Each of a freeze dryer's four trays must hold at least 0.25 litre of watery sample no deeper than 10 mm, or 10 N of vials, first at -55 °C on a freezing rack and then on a drying shelf; between runs it is washed and autoclaved at 121 °C. On the shelf it slides between two uprights 204 mm apart, against a stop 100.5 mm from the centre, and on the freezing rack it rests on hoops with an opening of 180 mm, 38.8 mm clear of the next hoop. With four in each machine, 1,200 are needed a year.

The uprights allow 204 mm, and the hoops need more than 180. At 200 mm across, the tray has 2 mm of play on either side and rests on about 7 mm of hoop all round, inside its rounded corner. A layer of 10 mm is then π x 99.2² x 10 = 0.31 litre, above the quarter litre asked for.

The rim is 20 mm high. That is twice the depth of the liquid, so a full tray can be carried, and it leaves almost 19 mm below the next hoop. A square edge of 0.8 mm sheet can cut the hands that carry and wash the tray, so after spinning the rim is trimmed to height and both its edges are rounded to 0.3 mm.

304 steel stands the cold, the autoclave and the washing. Sheet of 0.8 mm keeps the tray near 0.27 kg and lets heat through easily. It is spun from a laser-cut disc over one plain former; 1,200 a year don't call for a press tool. The inner corner has a 2 mm radius, which spins without thinning much and wipes clean. The floor is flat, so that it lies on the shelf and vials stand upright.

CAD program (build123d, mm):

```python
"""Tray."""

from build123d import *

TRAY_R, TRAY_H, TRAY_T, TRAY_CORNER = 100, 20, 0.8, 2
TRAY_EDGE = 0.3  # rounds both edges of the trimmed rim, for the hands that carry and wash the tray


def run(points, radius):
    with BuildLine() as path:
        FilletPolyline(*points, radius=radius)
    return path.wire()


def tray_line():
    return run([(0, 0), (TRAY_R - TRAY_T, 0), (TRAY_R - TRAY_T, TRAY_H - TRAY_T)], TRAY_CORNER)


inside = tray_line()
t = TRAY_T

with BuildPart() as piece:
    with BuildSketch(Plane.XZ):
        with BuildLine():
            add(inside)
            offset(amount=t, side=Side.RIGHT)
        make_face()
    revolve(axis=Axis.Z)
    fillet(piece.edges().group_by(Axis.Z)[-1], TRAY_EDGE)

result = piece.part
```
